- Closes the outer end of a drone's right wing and keeps the aileron's hinge rod in place.
- Datum: u aft from the wing root's leading edge, z up from the wing's flat underside, y out from the aircraft's centre.
- Wing end at y = 1132: leading edge u = 44, trailing edge u = 233, 22 thick. A 6 mm rib is centred there and half of it enters the tip. Two windows in the rib let air pass between wing and tip.
- Hinge rod: 3 mm, crossing y = 1132 at u = 191, z = 6.2. It runs 2.9° forward as it goes out and ends 7 mm inside the tip.
- The wing's inside must breathe as height and temperature change, without taking in rain.
- Half-span limit: 1,400.
- One per aircraft, so 40 a year. Keep it light, as it sits far from the centre.

A square-cut end would shed a strong vortex and catch on things in handling. This tip sweeps its leading edge back 108 mm, curls up 36.5 mm and thins to 5.6 mm at y = 1250.

That double curve suits sintered PA12, which needs no mould. The wall is about 1.2 mm. The hollow is open towards the wing, so loose powder falls out and the rib fits inside for bonding. The rear 15% of the chord stays solid.

Round the hinge line the first 10 mm are also solid. A 3.2 mm hole, 8.3 mm deep, takes the end of the 3 mm rod and stops it sliding outward.

On top, a 4.2 mm hole holds a porous breather. It lets the wing equalise and keeps rain out.

CAD program (CadQuery, mm):

```python
"""Right tip."""

import math
import cadquery as cq

SKIN = 1.2
BOND = 0.2
SPAN = 2500
ROOT_Y, AILERON_Y, TIP_Y = 122, 625, 1132
WING_LEAD, WING_TRAIL, WING_THICK = (0, 44), (275, 233), (35, 21.5)  # at the root, and where the tip begins
TRAILING_EDGE = 1.2
TIP_ROWS = [(TIP_Y, 0, 0, 0, 1), (1157, 1, 0.5, 0.5, 0.98), (1181, 7, 1, 3, 0.92), (1203, 21, 2, 8.5, 0.84), (1222, 44, 3, 17, 0.74),
            (1238, 73, 4, 27, 0.64), (SPAN / 2, 103, 4, 36.5, 0.58)]  # y, leading and trailing edge set back, rise, share of the thickness
TIP_ROOM_END = (1228, 61, -6, 22.3, 0.5)  # as TIP_ROWS
BREATHER, VENT_PLUG = (137, 1176), (4, 3)
AILERON = dict(ends=((217, AILERON_Y, 6.2), (191, TIP_Y, 6.2)), radii=(6.2, 6.2))
HINGE_ROD = 3
HINGE_SEAT = 8
COVE_GAP = 0.7


def lerp(ends, values, at):
    return values[0] + (values[1] - values[0]) * (at - ends[0]) / (ends[1] - ends[0])


def flat_bottomed(thickness):
    """The wing's section. t is the root of the chord's fraction, and negative on the underside."""
    def foil(t, chord):
        x = t * t
        if t < 0:
            return thickness * chord * 0.286 * max(0, 1 + 2 * t) ** 3
        return thickness * chord * (1 - x) * (0.286 + t * (1.716 + 1.35 * x - 0.52 * x * x)) + TRAILING_EDGE * x
    return foil


def wing_station(y, share=1):
    """A station is: section, y, leading edge, trailing edge, rise."""
    lead, trail, thick = (lerp((ROOT_Y, TIP_Y), ends, y) for ends in (WING_LEAD, WING_TRAIL, WING_THICK))
    return flat_bottomed(share * thick / (trail - lead)), y, lead, trail, 0


def trimmed(station, back=0, forward=0, rise=0):
    foil, y, lead, trail, _ = station
    return foil, y, lead + back, trail - forward, rise


def foil_point(station, t, inset=0):
    foil, y, lead, trail, rise = station
    ahead, here, behind = (cq.Vector(lead + (trail - lead) * v * v, y, rise + foil(v, trail - lead)) for v in (t - 0.001, t, t + 0.001))
    along = (behind - ahead).normalized()
    return here + cq.Vector(along.z, 0, -along.x) * inset


def reach(station, x):
    return math.sqrt((x - station[2]) / (station[3] - station[2]))


def top_of(station, x):
    return foil_point(station, reach(station, x)).z


def foil_points(station, inset=0, end=None):
    """Round the nose, from the underside to the top, as far back as x = end."""
    last = reach(station, end) if end else 1
    return [foil_point(station, last * k / 16, inset) for k in range(-16, 17)]


def foil_section(station, inset=0, end=None):
    points = foil_points(station, inset, end)
    return cq.Wire.assembleEdges([cq.Edge.makeSpline(points, parameters=list(range(len(points)))), cq.Edge.makeLine(points[-1], points[0])])


def hollow_to(fraction):
    return lambda station: lerp((0, 1), station[2:4], fraction)


TIP_STATIONS = [trimmed(wing_station(y, share), lead, -trail, rise) for y, lead, trail, rise, share in (*TIP_ROWS, TIP_ROOM_END)]
TIP_VENT = (*BREATHER, lerp([row[0] for row in TIP_ROWS[1:3]], [top_of(station, BREATHER[0]) for station in TIP_STATIONS[1:3]], BREATHER[1]))


def make_right_tip():
    *stations, room_end = TIP_STATIONS
    walls = zip([wing_station(TIP_Y - 3), *stations[1:4], room_end], (SKIN - 0.1, SKIN, SKIN, SKIN + 0.2, 0))
    inner, outer = map(cq.Vector, AILERON["ends"])
    seat_x = outer.x - AILERON["radii"][1] - COVE_GAP - 1.3 * SKIN

    seat = cq.Workplane("XY", origin=(seat_x + 35, TIP_Y, -5)).rect(70, 2 * HINGE_SEAT + 4).extrude(45)
    room = cq.Workplane(obj=cq.Solid.makeLoft([foil_section(station, wall, hollow_to(0.85)(station)) for station, wall in walls])).cut(seat)
    hinge_bore = (
        cq.Workplane(cq.Plane(outer, (0, 0, 1), outer - inner))
        .circle((HINGE_ROD + BOND) / 2)
        .extrude(HINGE_SEAT + 0.3, both=True)
    )
    vent = cq.Workplane("XY", origin=TIP_VENT).circle((VENT_PLUG[0] + BOND) / 2).extrude(4, both=True)

    return (
        cq.Workplane(obj=cq.Solid.makeLoft([foil_section(station) for station in stations]))
        .cut(room)
        .cut(hinge_bore)
        .cut(vent)
    )


result = make_right_tip()
```
